Fuel surging fore and aft in a small boat's welded stainless diesel tank has to be slowed by a wall across it. The tank is 1,090 mm long, and at the wall's place, 470 mm from its front, it is 515.7 mm wide and 611 mm high inside; sides and bottom can be welded to, while the lid goes on last. Fuel must drain freely to a pick-up behind the wall, and air must pass at the top when the tank is filled. A hard slam presses on one face with about 5 kPa, and 6 walls are needed a year.

I cut the wall from 4 mm sheet of 316, so that it welds to the tank without a change of metal. It is 515.5 x 611 mm, a sliding fit between the sides.

All four corners are cut off by 50 mm. The lower two let the last fuel run aft to the pick-up, the upper two let air through while filling, and all four keep the welds out of the tank's corners. Four 90 mm holes, 220 mm apart across and 240 mm in height, pass fuel in normal running. Together the openings make up about a tenth of the area, so a surge is throttled but the level still evens out.

Under 5 kPa, a strip fixed at both sides sees a moment of 0.005 x 515 x 515 / 12 = 111 N mm per mm, or 41 MPa in 4 mm sheet. The cut corners leave 511 mm of height at the welded edges, which raises it to about 50 MPa; the holes lie where the moment is smaller. The laser cuts everything in one setting.

The part in CadQuery (millimetres):

```python
"""Tank baffle."""

import cadquery as cq

TANK_SOLE = 1530
TANK_PLAN = [(880, 168), (1150, 235), (1970, 345)]
TANK_TOP = 2145
TANK_WALL = 4


def between(rows, z):
    (z0, *low), (z1, *high) = rows
    return [z, *(a + (b - a) * (z - z0) / (z1 - z0) for a, b in zip(low, high))]


BAFFLE_X = 1350
TANK_HIGH = TANK_TOP - TANK_SOLE - TANK_WALL
TANK_KNEE = TANK_PLAN[1][0]


def tank_half(x):
    """Half the outer width at x."""
    return between(TANK_PLAN[:2] if x < TANK_KNEE else TANK_PLAN[1:], x)[1]


baffle = (
    cq.Workplane("XY")
    .rect(2 * (tank_half(BAFFLE_X) - TANK_WALL) - 0.2, TANK_HIGH)
    .extrude(TANK_WALL)
    .edges("|Z")
    .chamfer(50)
    .faces(">Z")
    .workplane(origin=(0, 0, TANK_WALL))
    .rarray(220, 240, 2, 2)
    .hole(2 * 45)
)

result = baffle
```
